Behind a motor's rear bearing, a small magnet ring tells three Hall sensors where the rotor is. This part mounts the ring on the shaft's tail. Sizes in mm; z runs rearward from the shaft's step, where the part stops.
- Tail: 7.98 across, z 0 to 9, with a flat 3.4 from the axis over z 4 to 9.
- Ring: 20 outside, 14 bore, 4 wide, at z 0 to 4. A flat in its bore, 6.3 from the axis, must face the same way as the shaft's flat. It weighs 3.8 g.
- Sensors stand round the ring up to z 2.5 and are already in place at assembly. Tools reach in from the side, behind them.
- Room: radius 10, up to z 12.
- The ring's field must not be shorted.
- 3000 rpm both ways, up to 100 °C.
- Nothing may need setting by hand.
- Make 20,000 a year.

Steel in the ring's bore would do no harm: it would carry the field from pole to pole behind the magnet, as a rotor's core does. But the hub also has a shoulder against the ring's end, and in steel that would short a little of the field that the sensors need, so the hub is brass. C360 turns and taps freely, and nearly all of the shape is round.

The front 4 mm is the ring's seat, 13.9 mm across, which leaves 0.05 mm all round for glue. A flat 6.25 mm from the axis matches the ring's own, so the ring goes on one way only.

Behind it a 16 mm head forms the shoulder that the ring rests against. It also gives an M3 set screw 4 mm of wall to thread into. The screw hole is at z 6.5, over the shaft's flat and behind the sensors, so a key reaches it from the side. It lies on the same side as the ring's flat. Tightening the screw on the shaft's flat therefore clocks the magnet, with no adjustment.

The hub is 9 mm long, flush with the shaft's end, and its end edges are chamfered 0.3 mm.

The part in CadQuery (millimetres):

```python
"""Sensor hub. Its set screw bears on the shaft's flat, and its own flat clocks the ring."""

import cadquery as cq

M3 = 3
GLUE = 0.05
RING = (20, 14, 4)  # outside, bore, width
RING_FLAT = 6.3  # in its bore, from the axis
HUB_BORE = 8
HUB_D = 16
HUB_L = 9
HUB_EDGE = 0.3

seat = RING[1] / 2 - GLUE
hub = (
    cq.Workplane("XY")
    .circle(seat)
    .extrude(RING[2])
    .faces(">Z")
    .workplane()
    .circle(HUB_D / 2)
    .extrude(HUB_L - RING[2])
    .faces(">Z")
    .workplane()
    .hole(HUB_BORE)
    .faces("<Z or >Z")
    .edges()
    .chamfer(HUB_EDGE)
)

flat = (
    cq.Workplane("XY")
    .box(HUB_D, HUB_D, RING[2], centered=(True, False, False))
    .translate((0, RING_FLAT - GLUE, 0))
)
set_screw = (
    cq.Workplane("XZ", origin=(0, 0, (RING[2] + HUB_L) / 2))
    .circle(M3 / 2)
    .extrude(-HUB_D)
)

result = hub.cut(flat).cut(set_screw)
```
